Design the springy link between a rake's beam and one of its blades. A farm robot drags the rake through poultry litter, and the blade must yield when it strikes a hard clod, then return.

Datum: the fixing screw's axis at the beam's rear face.

- Fixing: one M5 screw, pointing rearward, with a flange nut 11.8 mm across.
- Room: the beam's top flange is 9.7 mm above the screw and reaches 29.5 mm rearward.
- Blade: its front face is 36.75 mm behind the datum face. Two M5 studs with the same nuts point forward from it, 59 and 83 mm below the screw. Its tip is 139 mm below the screw; on the rake's two outer blades it is also 70 mm to the side.
- At 9 N on the tip, the blade should lean back about 20 degrees; it must survive 40 degrees.
- It should also give a little sideways.
- Ammonia and wet litter, without paint that would wear off.
- 750 a year.

A single length of spring-hard stainless wire can be eye, spring and blade clamp at once, so nothing has to be joined. It is formed by wire bending.

The coil stands upright and works by bending over, so it yields backward and sideways alike. With 3.5 mm wire, 9.25 turns and a 13 mm mean diameter, its stiffness is 3.3 N m/rad. The tip is 126 mm below the coil's middle, so 9 N gives 20 degrees.

At 40 degrees the force square to the blade is about 18 N. At the coil's top, 146 mm up, that makes 2.6 N m and about 630 MPa, or near 800 MPa with the coil's curvature. On the two outer blades the force also acts 70 mm to the side, which raises the moment to 2.9 N m and the stress to about 690 MPa, or near 870 MPa with the curvature. Spring-hard wire can bear this.

The turns have a 4.2 mm pitch. The coil's top is 1.7 mm below the flange. The upper end loops round the screw. The lower end is a hairpin with a 7 mm gap, which takes both studs and stops the blade from turning.

The part in build123d (millimetres):

```python
"""Tine spring. Its origin is on the coil's axis, 28.5 mm behind the brief's datum and 43 mm below it; Y points rearward and Z up."""

from build123d import *

TINE_Y = 135
BEAM_T = 1.5
BEAM_Y = 105
TINE_BOLT_Z = 43
WIRE_D, COIL_R, COIL_PITCH, COILS = 3.5, 6.5, 4.2, 9.25
WIRE_BEND = 1.5 * WIRE_D
BLADE_TOP = -8
BLADE_STUD_ZS = (-16, -40)
EYE_Y = BEAM_Y + BEAM_T + WIRE_D / 2 - TINE_Y
COIL_TOP = TINE_BOLT_Z + 1 + WIRE_BEND
WIRE_START = dict(start=(-WIRE_BEND, EYE_Y, TINE_BOLT_Z + 0.5), heading=(0, 0, -1), toward=(1, 0, 0))
WIRE_STEPS = [("FEED", 0.5), ("BEND", 180, WIRE_BEND, 0), ("FEED", 1), ("BEND", 90, WIRE_BEND, 0), ("FEED", COIL_R - WIRE_BEND), ("TURN", -90), ("BEND", 90, WIRE_BEND, 0), ("FEED", -EYE_Y - WIRE_BEND),
              ("BEND", 360 * COILS, COIL_R, COIL_PITCH), ("TURN", 90), ("BEND", 90, WIRE_BEND, 0), ("FEED", COIL_TOP - COIL_PITCH * COILS - WIRE_BEND - BLADE_STUD_ZS[1]),
              ("BEND", 180, WIRE_BEND, 0), ("FEED", BLADE_TOP - 1 - BLADE_STUD_ZS[1])]  # eye, arm, coil, leg; the hairpin

here, heading, toward = (Vector(v) for v in WIRE_START.values())
with BuildPart() as spring:
    for word, amount, *bend in WIRE_STEPS:
        wire = Face(Wire.make_circle(WIRE_D / 2, Plane(here, x_dir=toward, z_dir=heading)))
        if word == "FEED":
            extrude(wire, amount=amount, dir=heading, clean=False)
            here += heading * amount
        elif word == "TURN":
            toward = toward.rotate(Axis((0, 0, 0), heading), amount)
        else:
            radius, pitch = bend
            way = heading.cross(toward)
            centre, rise, spin = here + toward * radius, pitch * amount / 360, Axis((0, 0, 0), way)
            if pitch:
                sweep(wire, Plane(centre, x_dir=-toward, z_dir=way) * Edge.make_helix(pitch, rise, radius), is_frenet=True, clean=False)
            else:
                revolve(wire, Axis(centre, way), amount, clean=False)
            heading, toward = heading.rotate(spin, amount), toward.rotate(spin, amount)
            here = centre - toward * radius + way * rise

result = spring.part
```
